A stator core of stamped steel must be insulated before coils are needle-wound on its teeth. Two of these pieces, identical, go on from opposite ends.

- Core: 25 mm long, 54 outside, 30 bore; twelve teeth 3.4 wide; slots with a 2 mm mouth and R1.25 corners, running from radius 15.8 at the tooth tips to 23.8 beside the teeth.
- Coil: 90 turns of 0.315 mm wire a tooth, kept from slipping inward or outward.
- The slot must be lined over its whole length; resin fills all gaps later.
- Circuit board, at one end of the core only: ring of 51 outside, 31.6 bore, resting 7.5 mm above the core's end.
- Twelve 1 mm pins at that end, 23.8 out along each tooth and 2.8 beside its centreline, on alternate sides from tooth to tooth.
- Housing bore round the coil ends: 53.1.
- 325 V link, class F winding, pins soldered in place.
- Quantity: 20,000 a year.

The walls must be thin, since every tenth lost in the slot is copper lost, and they must bear soldering heat. PPS-GF40 flows into such walls and keeps its shape when hot.

A 1.5 mm plate lies on the core's end, with one sleeve reaching into each slot. With 0.5° of draft on both faces, the sleeve tapers from 1.02 mm to 0.81 mm. It reaches just past the edges of the tooth tips and leaves a 1.4 mm way for the needle.

Each sleeve ends in a tongue 0.8 mm long and 0.38 mm thick, which overlaps that of the opposite piece and gives the resin a stepped joint to seal. Tongues alternate between inner and outer from slot to slot, so the same moulding turned over fits itself: one mould serves both ends.

On each tooth a 4 mm lip and a 6 mm wall keep the coil in place. The wall takes a pin 3 mm deep, in a hole 0.05 mm wider than the pin, which is glued in before winding; a small post on the wall carries the board at 7.5 mm.

The part in CadQuery (millimetres):

```python
"""Insulator. A plate on one end of the core, with a sleeve in each slot. Inner and outer tongues alternate, so the same piece, turned over, fits the other end."""

import math
import cadquery as cq


def slope(depth, angle):
    return depth * math.tan(math.radians(angle))


def turned(x, y, angle):
    c, s = math.cos(math.radians(angle)), math.sin(math.radians(angle))
    return x * c - y * s, x * s + y * c


TEETH, SHEET_T, SHEETS = 12, 0.5, 50
TOOTH_ANGLE = 360 / TEETH
STACK_L = SHEETS * SHEET_T
STATOR_BORE_D = 30
TOOTH_W, SHOE_AT, YOKE_AT, SLOT_R = 3.4, 15.8, 23.8, 1.25
SLEEVE_T, SLEEVE_PLAY, SLEEVE_DRAFT, NEEDLE_WAY = 1.05, 0.03, 0.5, 1.4
LAP_L, LAP_END_PLAY, LAP_PLAY = 0.8, 0.2, 0.05          # the sleeves of the two ends meet in a stepped lap halfway along the core, which the resin seals
COIL_CORNER_R = 0.5
CAP_PLATE_T, CAP_D = 1.5, 51.6
CAP_T = CAP_PLATE_T + COIL_CORNER_R
CAP_WALL_H, CAP_WALL_T, CAP_WALL_W, CAP_LIP_H, CAP_LIP_W, CAP_POST_W = 6, 2.7, 8.4, 4, 6.2, 2
COIL_WINDOW = (TOOTH_W + 2 * SLEEVE_T, STACK_L + 2 * CAP_T)
PIN_D = 1
PIN_DEPTH = 3
PIN_AT = 23.8
PIN_SPAN = 5.6
PIN_PLAY = 0.05
BOARD_GAP = 7.5


def beside_middle(x, gap):
    """The point at x that lies gap from the middle of the first slot."""
    return x, slope(x, TOOTH_ANGLE / 2) - gap / math.cos(math.radians(TOOTH_ANGLE / 2))


def slot_wall(inset):
    """Corners of the first slot from shoe to shoe; it lies between the tooth on x and the next."""
    return both_sides([(SHOE_AT + inset, TOOTH_W / 2 + inset), (YOKE_AT - inset, TOOTH_W / 2 + inset)], beside_middle(YOKE_AT - inset, 0))


def both_sides(side, *middle):
    return [*side, *middle, *[turned(x, -y, TOOTH_ANGLE) for x, y in reversed(side)]]


def at_corners(face, corners):
    return [v for v in face.Vertices() if min((v.Center() - cq.Vector(*p)).Length for p in corners) < 0.01]


def slot_face(inset, mouth):
    """The room inside a slot's lining; it is open to the bore."""
    points = both_sides([beside_middle(x, mouth / 2) for x in (STATOR_BORE_D / 2 - 2, SHOE_AT + inset)], *slot_wall(inset))
    slot = cq.Face.makeFromWires(cq.Wire.makePolygon(points, close=True))
    return slot.fillet2D(SLOT_R - inset, at_corners(slot, slot_wall(inset)))


def sleeve_section(depth, outer, inner):
    """A slot's lining at that depth in the core; its two faces lie outer and inner from the iron."""
    gap = NEEDLE_WAY / 2 + slope(depth, SLEEVE_DRAFT)
    back, face = (both_sides([beside_middle(SHOE_AT + inset, gap)], *slot_wall(inset)) for inset in (outer, inner))
    lining = cq.Face.makeFromWires(cq.Wire.makePolygon([*back, *reversed(face)], close=True))
    for inset in (inner, outer):
        lining = lining.fillet2D(SLOT_R - inset, at_corners(lining, slot_wall(inset)))
    return lining.moved(cq.Location((0, 0, -depth)))


def sleeve(laps_inside):
    """Lines one slot to the middle of the core, and ends in a tongue that slides into or over that of the other insulator."""
    shoulder = (STACK_L - LAP_L - LAP_END_PLAY) / 2
    outer, inner = SLEEVE_PLAY + slope(shoulder, SLEEVE_DRAFT), SLEEVE_T - slope(shoulder, SLEEVE_DRAFT)
    tongue_t = (inner - outer - LAP_PLAY) / 2
    sections = sleeve_section(0, SLEEVE_PLAY, SLEEVE_T), sleeve_section(shoulder, outer, inner)
    lining = cq.Solid.makeLoft([section.outerWire() for section in sections], True)
    tongue = sleeve_section(shoulder, inner - tongue_t, inner) if laps_inside else sleeve_section(shoulder, outer, outer + tongue_t)
    return cq.Workplane(obj=lining).union(cq.Workplane(obj=cq.Solid.extrudeLinear(tongue, cq.Vector(0, 0, -LAP_L))))


PIN_SIDES = [1 if k % 2 else -1 for k in range(TEETH)]
PIN_PLACES = [turned(PIN_AT, side * PIN_SPAN / 2, k * TOOTH_ANGLE) for k, side in enumerate(PIN_SIDES)]


def tooth_cap():
    """What stands on the insulator's plate at one tooth: a crown, the lip and the wall that keep the coil, and a post for the board."""
    shoe, yoke = SHOE_AT + SLEEVE_T, YOKE_AT - SLEEVE_T
    crown = (
        cq.Workplane("XY", origin=(shoe - 0.3, 0, CAP_PLATE_T))
        .box(yoke - shoe + 0.6, COIL_WINDOW[0] - 0.2, CAP_T - CAP_PLATE_T, centered=(False, True, False))
        .edges("|X and >Z")
        .fillet(0.4)
    )
    bore_r = STATOR_BORE_D / 2
    lip_x = math.sqrt(bore_r**2 - (CAP_LIP_W / 2) ** 2)
    lip = (
        cq.Workplane("XY", origin=(0, 0, CAP_PLATE_T))
        .moveTo(lip_x, CAP_LIP_W / 2)
        .threePointArc((bore_r, 0), (lip_x, -CAP_LIP_W / 2))
        .lineTo(shoe, -CAP_LIP_W / 2)
        .lineTo(shoe, CAP_LIP_W / 2)
        .close()
        .extrude(CAP_LIP_H - CAP_PLATE_T, taper=0.6)
    )
    wall = (
        cq.Workplane("XY", origin=(yoke + CAP_WALL_T / 2, 0, CAP_PLATE_T))
        .placeSketch(cq.Sketch().rect(CAP_WALL_T, CAP_WALL_W).vertices().fillet(0.8))
        .extrude(CAP_WALL_H - CAP_PLATE_T, taper=1)
    )
    post = (
        cq.Workplane("XY", origin=(yoke + CAP_WALL_T / 2, 0, CAP_WALL_H))
        .rect(CAP_POST_W, CAP_POST_W)
        .extrude(BOARD_GAP - CAP_WALL_H, taper=2)
    )
    return crown.union(lip).union(wall).union(post)


linings = sleeve(laps_inside=False), sleeve(laps_inside=True)
cap = tooth_cap()
slot = cq.Workplane(obj=cq.Solid.extrudeLinear(slot_face(SLEEVE_T, NEEDLE_WAY), cq.Vector(0, 0, CAP_PLATE_T)))

insulator = cq.Workplane("XY").circle(CAP_D / 2).circle(STATOR_BORE_D / 2).extrude(CAP_PLATE_T)
for k in range(TEETH):
    insulator = insulator.cut(slot.rotate((0, 0, 0), (0, 0, 1), k * TOOTH_ANGLE))
for k in range(TEETH):
    for piece in (cap, linings[k % 2]):
        insulator = insulator.union(piece.rotate((0, 0, 0), (0, 0, 1), k * TOOTH_ANGLE))

pin_holes = (
    cq.Workplane("XY", origin=(0, 0, CAP_WALL_H))
    .pushPoints([(x, -y) for x, y in PIN_PLACES])      # the pins are in the one that lies turned over
    .circle((PIN_D + PIN_PLAY) / 2)
    .extrude(-PIN_DEPTH)
)

result = insulator.cut(pin_holes)
```
